This body guides an 18 mm shaft that slides 15 mm and turns 10° each way, and joins it to a prosthetic foot's leaf springs. Heights are from the upper rim.

A rubber ring sits there on its bead, with a foam core inside that slips over a 25 mm hub: groove 25 to 40 mm across, 4.5 mm deep, 30° cone out to 47 mm, 32 half-round 3 mm teeth on the 40 mm circle. At full travel a collar lands 5 mm above. Bushes: 20 x 15 from 4.5 mm above, 28 x 25 from 43.5 mm below, where a piston stops. Shaft flats, 12 mm apart, stop the twist. A 3.8 mm plug, sealed by an O-ring, and a DIN 472 circlip close the bottom.

The 5 mm leaf lies 19 mm behind the axis, its end 6.5 mm below, M8 bolts at 18.5 and 37.5 mm. Loads: 3 kN per bush, 167 N m at the leaf. Air above the upper bush escapes down. 2,000 yearly.

Nearly every interface is round about one axis, so I turn the body from 7075-T6 bar and mill the rest. Hard anodising protects it. The barrel is 32.5 mm across, which leaves 2.25 mm round the lower bush.

Between the bushes is a waisted hole, 11 mm tall. Its sides slant by 10°, so half of each flat on the shaft lies against a face at the end of the twist. Its underside is the shoulder that stops the piston.

A 28 mm wide block at the rear gives a clamp face 43.5 mm tall. The flared rim overhangs it and takes the leaf's end, so the weight doesn't hang on friction. Below, the face rolls away at 10 mm radius, so no edge digs into the bending leaf. Scallops beside the block take out spare metal.

The hub round the upper bush is only 2.5 mm thick and carries 3 kN. The two air grooves beside the bush are therefore wide and just 0.2 mm deep.

CAD program (FreeCAD, mm):

```python
"""Housing. It stands with its foot on z = 0 and its upper rim at z = 76; the toes point to -x.
The constants that end in _Z are heights from the ball of the sole, where the foot is at 72 and the rim at 148."""

import math
import FreeCAD as App
import Part
from FreeCAD import Vector

HOUSING_Z = 72
RIM_Z = 148
TWIST = 10
LEAD, EASE = 0.5, 0.3  # lead-in chamfers
SHAFT_D = 18
FLATS_AF = 12
BUSH, LOWER_BUSH = (SHAFT_D, 20, 15, 0.6), (25, 28, 25, 1)
BUSH_LEAD_ANGLE = 20
CLIP_GROOVE, CLIP_SLOT, CLIP_EDGE, CLIP_T = 29.4, 1.3, 2.1, 1.2  # DIN 472 for a 28 bore
CLIP_Z = HOUSING_Z + CLIP_EDGE
PLUG_Z = CLIP_Z + CLIP_T
PLUG_H = 3.8
PLUG_PLAY = 0.4
LOWER_BUSH_Z = PLUG_Z + PLUG_H + PLUG_PLAY
HUB_D, GROOVE_D, GROOVE_DEPTH, GROOVE_R = 25, 40, 4.5, 0.5  # the groove for bead and core
MOUTH_D, MOUTH_ANGLE, RIM_R = 47, 30, 1
HUB_H, HUB_LEAD = 5, 1  # the housing's hub stands over its rim and guides the core
TEETH, TOOTH_D = 32, 3  # half-round, on the beads' outer side, in flutes of the grooves
BARREL_D, RIM_D, RIM_LAND = 32.5, 51, 1.5
FLARE_Z, FLARE_R = 113.5, 100
SCALLOP_R, SCALLOP_SIDE_R, SCALLOP_Z, RIB_ANGLE = 8, 8.5, 142.4, 55
BLOCK_W, BLOCK_D, BLOCK_Z, BLOCK_EDGE_R = 28, 48, 95.5, 4
RUNOUT_Z, RUNOUT_R, RUNOUT_ANGLE = 98, 10, 20  # the clamp face rolls away from the laminate
CLAMP_X, NOTCH_Z, NOTCH_R = 19, 141.5, 1
HUB_Z = RIM_Z + HUB_H
BUSH_Z = HUB_Z - LEAD - BUSH[2]
RELIEF_BORE, WELL_BORE = 19, LOWER_BUSH[1]
VENT_D, VENT_DEPTH, VENT_Z = 8, 0.2, BUSH_Z - 2  # the air in the core's bore passes the bush here; wide and shallow, to spare the hub
VENT_RADIUS, VENT_ANGLES = BUSH[1] / 2 + VENT_DEPTH - VENT_D / 2, (55, -55)  # from the rear, clear of the toe load and of the bush's joint
GATE_Z, GATE_H = LOWER_BUSH_Z + LOWER_BUSH[2], 11  # the waisted hole in which the shaft's flats turn
GATE_L, GATE_R, GATE_WAIST_R = 20.6, 4, 6
BOLT_M = 8
BOLT_PITCH = 19
BOLT_MID_Z = 120
BOLT_Z = (BOLT_MID_Z + BOLT_PITCH / 2, BOLT_MID_Z - BOLT_PITCH / 2)
ORIGIN, X_AXIS, Z_AXIS = Vector(0, 0, 0), Vector(1, 0, 0), Vector(0, 0, 1)


def tan(degrees):
    return math.tan(math.radians(degrees))


def polar(radius, degrees):
    return Vector(radius * math.cos(math.radians(degrees)), radius * math.sin(math.radians(degrees)), 0)


def arc(start, end, centre):
    """The shorter arc from start to end around centre."""
    middle = centre + (start + end - centre * 2).normalize() * (start - centre).Length
    return Part.Arc(start, middle, end).toShape()


def polyline(points):
    """The edges of a line of straights through points (x, y)."""
    return Part.makePolygon([Vector(p[0], p[1], 0) for p in points]).Edges


def face_line(corners):
    """The edges of a line of straights and tangent arcs through corners (x, y, radius)."""
    points, edges = [Vector(c[0], c[1], 0) for c in corners], []
    here = points[0]
    for before, corner, after, (*_, radius) in zip(points, points[1:], points[2:], corners[1:]):
        come, go = (corner - before).normalize(), (after - corner).normalize()
        half = come.getAngle(go) / 2
        start, end = corner - come * (radius * math.tan(half)), corner + go * (radius * math.tan(half))
        if (start - here).Length > 1e-6:
            edges.append(Part.LineSegment(here, start).toShape())
        if radius:
            middle = corner + (go - come).normalize() * (radius / math.cos(half) - radius)
            edges.append(Part.Arc(start, middle, end).toShape())
        here = end
    if (points[-1] - here).Length > 1e-6:
        edges.append(Part.LineSegment(here, points[-1]).toShape())
    return edges


def on_cone(radius):
    """How deep the seat's cone lies behind the rim at this radius."""
    return (MOUTH_D / 2 - radius) * tan(MOUTH_ANGLE)


def seat_outline(rim_d, hub_h):
    """The ring's seat from the hub's face out over the rim: corners (radius, depth behind the rim, fillet)."""
    hub, groove = HUB_D / 2, GROOVE_D / 2
    return [(hub - HUB_LEAD, -hub_h, 0), (hub, HUB_LEAD - hub_h, 0), (hub, GROOVE_DEPTH, GROOVE_R), (groove, GROOVE_DEPTH, GROOVE_R),
            (groove, on_cone(groove), 0), (MOUTH_D / 2, 0, 0), (rim_d / 2, 0, RIM_R), (rim_d / 2, RIM_R, 0)]


def housing_flank():
    """The turned flank from the barrel's foot to the rim: corners (radius, z, fillet), z from the housing's foot."""
    return [(BARREL_D / 2, LEAD, 0), (BARREL_D / 2, FLARE_Z - HOUSING_Z, FLARE_R), (RIM_D / 2, RIM_Z - RIM_LAND - HOUSING_Z, 0)]


def housing_top():
    """The ring's seat, from the flank inward: corners (radius, z, fillet)."""
    return [(*housing_flank()[-1][:2], 0), *[(r, RIM_Z - depth - HOUSING_Z, radius) for r, depth, radius in seat_outline(RIM_D, HUB_H)[-2::-1]]]


def housing_seat():
    """The bush's seat and the relief under it, from the hub down to the gate: (radius, z)."""
    seat, relief = BUSH[1] / 2, RELIEF_BORE / 2
    return [(r, z - HOUSING_Z) for r, z in [(seat + EASE, HUB_Z), (seat, HUB_Z - 0.8), (seat, BUSH_Z), (relief, BUSH_Z), (relief, GATE_Z + GATE_H)]]


def housing_well():
    """The seat of the lower bush and the plug, from its roof down past the circlip's groove to the mouth: (radius, z).
    The groove's upper edge and the mouth are eased for the O-ring."""
    bore, groove, ease = WELL_BORE / 2, CLIP_GROOVE / 2, WELL_BORE / 2 + EASE
    slot, lead = CLIP_EDGE + CLIP_SLOT, EASE / tan(BUSH_LEAD_ANGLE)
    return [(bore, GATE_Z - HOUSING_Z), (bore, slot + lead), (ease, slot), (groove, slot), (groove, CLIP_EDGE), (bore, CLIP_EDGE), (bore, lead), (ease, 0)]


def gate_outline():
    """The shaft's flats lie against its slanted sides at each end of the twist: corners (x, y, radius), counterclockwise."""
    waist = FLATS_AF / 2 / math.cos(math.radians(TWIST))
    x, y = GATE_L / 2, waist + GATE_L / 2 * tan(TWIST)
    return [(x, y, GATE_R), (0, waist, GATE_WAIST_R), (-x, y, GATE_R), (-x, -y, GATE_R), (0, -waist, GATE_WAIST_R), (x, -y, GATE_R)]


def scallop_centres():
    """Centres of the scallop's two hollow corners on the +y side: at the front rib and at the clamp block."""
    radius, y = BARREL_D / 2 + SCALLOP_SIDE_R, BLOCK_W / 2 + SCALLOP_SIDE_R
    return polar(radius, 180 - RIB_ANGLE), Vector(math.sqrt(radius ** 2 - y ** 2), y, 0)


def scallop_outline():
    """The scallop on the +y side, from the front rib to the clamp block: corners of its three arcs."""
    front, rear = scallop_centres()
    return (front - Vector(SCALLOP_SIDE_R, 0, 0), Vector(front).normalize() * (BARREL_D / 2),
            Vector(rear).normalize() * (BARREL_D / 2), Vector(rear.x, BLOCK_W / 2, 0))


def runout_waist():
    """Where the run-out under the clamp face is upright again: (x, z)."""
    return Vector(CLAMP_X - RUNOUT_R - SCALLOP_SIDE_R, RUNOUT_Z - HOUSING_Z, 0) + polar(RUNOUT_R + SCALLOP_SIDE_R, -RUNOUT_ANGLE)


block, notch, runout = BLOCK_Z - HOUSING_Z, NOTCH_Z - HOUSING_Z, RUNOUT_Z - HOUSING_Z
shoulder, gate = block + BLOCK_EDGE_R, GATE_Z - HOUSING_Z

front, rear = scallop_centres()
rib, fore, aft, side = scallop_outline()
outline = Part.Wire([
    arc(rib, fore, front),
    arc(fore, aft, ORIGIN),
    arc(aft, side, rear),
    *polyline([side, (RIM_D, side.y), (RIM_D, RIM_D), (rib.x, RIM_D), rib]),
])
scallop_top = SCALLOP_Z - HOUSING_Z
scallop = Part.Face(outline).translated(Vector(0, 0, shoulder)).extrude(Vector(0, 0, scallop_top - shoulder))
scallop = scallop.makeFillet(SCALLOP_R, [
    e for e in scallop.Edges
    if e.CenterOfMass.z > scallop_top - 0.01 and max(e.CenterOfMass.x, e.CenterOfMass.y) < RIM_D - 1
])

# the clamp block's rounded underside, blended into the barrel
chin = Part.makeCylinder(BARREL_D / 2, notch).rotated(ORIGIN, Z_AXIS, 180)
section = Part.Face(Part.Wire(face_line([
    (-BLOCK_W / 2, notch, 0), (-BLOCK_W / 2, block, BLOCK_EDGE_R), (BLOCK_W / 2, block, BLOCK_EDGE_R),
    (BLOCK_W / 2, notch, 0), (-BLOCK_W / 2, notch, 0),
])))
section = section.rotated(ORIGIN, Vector(1, 1, 1), 120)  # from XY to YZ
chin = chin.fuse(section.extrude(Vector(RIM_D, 0, 0))).removeSplitter()
roots = [
    e for e in chin.Edges
    if e.CenterOfMass.x > 0 and block - 1 < e.CenterOfMass.z < notch - 1
    and math.hypot(e.CenterOfMass.x, e.CenterOfMass.y) < BARREL_D / 2 + 0.1
]
chin = chin.makeFillet(SCALLOP_SIDE_R, roots)
ring = Part.makeCylinder(BLOCK_D / 2, shoulder - 1, Vector(0, 0, 1))
ring = ring.cut(Part.makeCylinder(BARREL_D / 2 - 1, shoulder - 1, Vector(0, 0, 1)))
chin = chin.common(ring)

profile = Part.Face(Part.Wire([
    *face_line(housing_flank()),
    *face_line(housing_top()),
    *polyline([housing_top()[-1], *housing_seat(), (0, gate + GATE_H), (0, gate), *housing_well(), (BARREL_D / 2 - LEAD, 0), housing_flank()[0]]),
]))
housing = profile.rotated(ORIGIN, X_AXIS, 90).revolve(ORIGIN, Z_AXIS, 360)

# the rear half is filled out for the clamp block
base, height = Vector(0, 0, shoulder), notch + 1 - shoulder
rear_half = Part.makeCylinder(BLOCK_D / 2, height, base, Z_AXIS, 180).rotated(ORIGIN, Z_AXIS, -90)
rear_half = rear_half.cut(Part.makeCylinder(WELL_BORE / 2 + 1, height, base))
housing = housing.fuse(rear_half)
housing = housing.cut([scallop, scallop.mirror(ORIGIN, Vector(0, 1, 0))])
housing = housing.fuse(chin)

# the clamp face, with the notch over it and the run-out under it
roll = Vector(CLAMP_X - RUNOUT_R, runout, 0)
toe = roll + polar(RUNOUT_R, -RUNOUT_ANGLE)
waist = runout_waist()
clamp = Part.Face(Part.Wire([
    *face_line([(CLAMP_X, runout, 0), (CLAMP_X, notch, NOTCH_R), (RIM_D, notch, 0)]),
    *polyline([(RIM_D, notch), (RIM_D, 0), (waist.x, 0), waist]),
    arc(waist, toe, waist + Vector(SCALLOP_SIDE_R, 0, 0)),
    arc(toe, Vector(CLAMP_X, runout, 0), roll),
]))
clamp = clamp.rotated(ORIGIN, X_AXIS, 90).translated(Vector(0, -RIM_D, 0))
housing = housing.cut(clamp.extrude(Vector(0, 2 * RIM_D, 0)))

housing = housing.cut([Part.makeCylinder(BOLT_M / 2, CLAMP_X, Vector(0, 0, z - HOUSING_Z), X_AXIS) for z in BOLT_Z])

start = (GATE_L / 2, 0, 0)
hole = Part.Face(Part.Wire(face_line([start, *gate_outline(), start]))).translated(Vector(0, 0, gate))
housing = housing.cut(hole.extrude(Vector(0, 0, GATE_H + LEAD))).removeSplitter()

tooth = Part.makeCylinder(TOOTH_D / 2, GROOVE_DEPTH, Vector(GROOVE_D / 2, 0, RIM_Z - HOUSING_Z - GROOVE_DEPTH))
housing = housing.cut([tooth.rotated(ORIGIN, Z_AXIS, i * 360 / TEETH) for i in range(TEETH)])

housing = housing.cut([
    Part.makeCylinder(VENT_D / 2, HUB_Z - VENT_Z, polar(VENT_RADIUS, angle) + Vector(0, 0, VENT_Z - HOUSING_Z))
    for angle in VENT_ANGLES
])

result = housing
Part.show(result)
```
